The core of a 40 kVA, 50 Hz transformer has three upright limbs joined by a yoke above and below. This is the limb at either end, 800 a year. It carries the flux through one set of coils.

The coils are wound for 2.30 V a turn. Flux density should stay at or under 1.7 T, because the whole unit may lose only 180 W when idle.

The coils sit on a round paper tube of 98 mm bore, which is lowered over the standing limb and then wedged against its two narrow sides. The yokes' centre lines are 430 mm apart, and the window between yokes must be 340 mm high. The flux has to turn the corner into each yoke with as little extra loss as possible. The yokes will copy whatever section you choose. They are clamped from both faces, and the top one is put in after the coils. Everything stands in oil at up to 100 °C.

At 2.30 V a turn and 50 Hz, 1.67 T needs 2.30 / (4.44 x 50 x 1.67) = 0.00620 m² of iron, and it has to fit a round tube. The largest square in the same circle would hold about 4,440 mm² net and run at 2.3 T, which is saturated.

So the stack has five steps. The strips are 90, 80, 70, 60 and 45 mm wide, and the stack is 34, 53, 66, 75 and 85 mm deep over them. That is 6,480 mm² gross and about 6,220 mm² of iron. All corners lie on a circle of about 96 mm, which leaves 0.9 mm to the tube.

Grain-oriented steel loses least along its grain, so the ends are mitred at 45° and the flux changes direction at the joint. The widest strips are 340 mm long on the window side and 520 mm outside.

If all strips ended in one plane, the whole flux would have to cross the gap between limb and yoke. Each 0.1 mm of gap takes 1.67 x cos 45° / (4π x 10⁻⁷) x 0.0001 = 94 ampere-turns, about as much as a metre of the steel. So pairs of strips lie by turns 3 mm higher and 3 mm lower, which makes the stack 526 mm high over all. Each joint is then bridged by the strips beside it, which reach 6 x cos 45° = 4.2 mm past it. The 136 pairs are an even number, so the same limb, turned half round, has them the opposite way, as the other end of the core needs.

The yokes and the middle limb have to match, which is asked of their designers. The yokes' strips shift 3 mm endwise, away from this limb where its strips reach further and toward it where they fall short. They never shift up or down, so the window stays 340 mm high. The middle limb's points are cut 3 mm off centre, one to each side, and its strips are turned over by turns. The top yoke is laid in pair by pair.

The strips are 0.3 mm thick to limit eddy currents. They are sheared and stacked, which needs no stamping tool.

The model, in CadQuery:

```python
"""Outer limb."""

import cadquery as cq

PACKETS = [(90, 34), (80, 53), (70, 66), (60, 75), (45, 85)]  # strip width, and the stack's depth over it
WINDOW_H = 340
YOKE_H = PACKETS[0][0]
YOKE_PITCH = WINDOW_H + YOKE_H
CORE_T = PACKETS[-1][1]
PAIR_T = 0.625  # two strips with their coating; an even number of pairs fills the stack
LAP = 3  # pairs lie by turns so much higher and lower, and bridge each other's joints


def packets(outline):
    """A stepped stack along x; outline gives the corners (y, z) of a strip from half its width."""
    stack = cq.Workplane("YZ")
    for width, depth in PACKETS:
        stack = stack.polyline(outline(width / 2)).close().extrude(depth / 2, both=True)
    return stack


end = YOKE_PITCH / 2

limb = packets(lambda h: [(-h, h - end), (h, -h - end), (h, end + h), (-h, end - h)])

# The room of every other pair, whose strips are raised; the rest are lowered
raised = cq.Workplane("XY").pushPoints(
    [((k + 0.5) * PAIR_T - CORE_T / 2, 0) for k in range(0, round(CORE_T / PAIR_T), 2)]
).box(PAIR_T, 2 * YOKE_H, 2 * YOKE_PITCH)

result = limb.translate((0, 0, LAP)).intersect(raised).union(limb.translate((0, 0, -LAP)).cut(raised))
```
